A survey drone measures airspeed with a 5 mm probe that sticks 72 mm out of its nose and ends 18 mm inside. A cone on the nose tip already grips it between 3.5 and 16 mm ahead of the tip. People will knock the probe in transport, say with 10 N sideways at its end, and that must not prise the cone off.

Design a second support inside the nose, near the probe's rear end. The probe's axis is at z 140 above the ground. The shell round it flares: inside it measures about 59 mm wide by 49 high at 12 mm behind the tip, and is 68 wide at 16 mm. Two soft hoses leave the probe's end rearward. One per aircraft, 100 a year.

The support has to react the knock. Its middle is about 24 mm behind the middle of the cone's grip, so 10 N at the tip puts 10 x 62 / 24 = 26 N on it. That is little for a disc bonded all round its rim.

I make it a plug that fits the flaring shell from x 12 to 16, with 0.12 mm for adhesive. The flare also stops it from sliding forward. Its rim is curved and tapered, so it is sintered in PA12 and left bare for bonding.

Where the flare meets the flat rear face, the rim would end in a sharp, weak edge. The rear face is therefore carried on straight by 0.9 mm, which gives the edge a square land and makes the plug 4.9 mm thick. The probe's hole is 5.3 mm, so the probe slides in from the front and is bonded. Two 16 mm openings flank it, and more than 5 mm of material stays between each and the probe.

CAD program (build123d, mm):

```python
"""Pitot seat. Holds the probe's rear end, so that a knock doesn't prise the cone off."""

import math
from bisect import bisect
from functools import cache
from build123d import *

SKIN = 1.2
BOND = 0.12  # bond line between a skin and what lies inside it
LINING = SKIN + BOND
GLUE_PLAY = 0.3
EDGE_LAND = 0.9  # a sintered edge that would run out to nothing is cut square at this thickness
HULL = [  # x, half width, top, bottom, fullness of the section
    (0, 0, 140, 140, 2.1), (8, 26, 164, 121, 2.1), (25, 44, 185, 108, 2.1), (60, 63, 208, 96, 2.2), (120, 79, 234, 85, 2.3),
    (200, 88, 254, 80, 2.4), (320, 93, 267, 77, 2.5), (450, 92, 271, 78, 2.6), (600, 86, 265, 89, 2.7), (750, 69, 257, 114, 2.7),
    (900, 51, 251, 146, 2.8), (1050, 35, 246, 175, 2.8), (1160, 28, 245, 190, 2.5), (1255, 23, 244, 198, 2.0)]
NOSE_Z = HULL[0][2]
TAIL_X = HULL[-1][0]
PITOT_SEAT_X = (12, 16)  # second seat of the probe
PITOT_D = 5
CUT, KEEP = Mode.SUBTRACT, Mode.INTERSECT


def blend(rows, at):
    """The row at a place between the given ones, on smooth curves that never overshoot them."""
    k = min(max(bisect([r[0] for r in rows], at) - 1, 0), len(rows) - 2)
    step = rows[k + 1][0] - rows[k][0]
    t = (at - rows[k][0]) / step

    def slope(j, i):
        near = [(rows[m + 1][i] - rows[m][i]) / (rows[m + 1][0] - rows[m][0]) for m in (j - 1, j) if 0 <= m < len(rows) - 1]
        return 2 * near[0] * near[-1] / (near[0] + near[-1]) if near[0] * near[-1] > 0 else 0

    return [(1 + 2 * t) * (1 - t) ** 2 * rows[k][i] + t * (1 - t) ** 2 * step * slope(k, i)
            + t * t * (3 - 2 * t) * rows[k + 1][i] + t * t * (t - 1) * step * slope(k + 1, i) for i in range(1, len(rows[0]))]


def curve(points, closed=False):
    return Edge.make_spline(points, periodic=closed, parameters=list(range(len(points) + closed)))


def brick(x=(-100, 1500), y=(-1300, 1300), z=(-500, 500)):
    """A box between two values on each axis."""
    return Solid.make_box(abs(x[1] - x[0]), abs(y[1] - y[0]), abs(z[1] - z[0]), Plane((min(x), min(y), min(z))))


def rod(d, start, end):
    way = Vector(end) - Vector(start)
    return Solid.make_cylinder(d / 2, way.length, Plane(start, z_dir=way))


def rod_x(d, x, y=0, z=0):
    return rod(d, (x[0], y, z), (x[1], y, z))


HULL_CURVES = [(math.sqrt(x), *rest) for x, *rest in HULL]


def hull_point(x, angle, inset=0.0):
    """A point of the fuselage and its outward normal; the angle runs from the right side over the top."""
    def skin(x, a):
        half, top, bottom, n = blend(HULL_CURVES, math.sqrt(x))
        cos, sin = math.cos(math.radians(a)), math.sin(math.radians(a))
        r = (abs(cos) ** n + abs(sin) ** n) ** (-1 / n)
        return Vector(x, half * r * cos, (top + bottom) / 2 + (top - bottom) / 2 * r * sin)

    base = max(x - inset, 0.1)
    for _ in range(4 if inset else 1):
        point = skin(base, angle)
        normal = (skin(base, angle + 0.01) - point).cross(skin(base + 0.01, angle) - point).normalized()
        base = max(x + inset * normal.X, 0.1)
    point -= normal * inset
    return Vector(x, point.Y, point.Z), normal


def hull_ring(x, inset=0.0):
    return [hull_point(x, 10 * k - 90, inset)[0] for k in range(36)]


def hull_stations(inset=0.0):
    return [max(inset, 0) + 0.4, *(x for x in (TAIL_X * (k / 30) ** 1.7 for k in range(1, 31)) if x > 2 * inset)]


@cache
def hull(inset=0.0):
    """The fuselage as a solid, so far inside its surface."""
    return Solid.make_loft([Wire([curve(hull_ring(x, inset), True)]) for x in hull_stations(inset)])


with BuildPart() as seat:
    add(hull(LINING))
    add(brick(PITOT_SEAT_X), mode=KEEP)
    extrude(seat.faces().sort_by(Axis.X)[-1], amount=EDGE_LAND)
    add([rod_x(PITOT_D + GLUE_PLAY, (0, 30), z=NOSE_Z), *(rod_x(16, (0, 30), y, NOSE_Z + 3) for y in (-16, 16))], mode=CUT)

result = seat.part
```
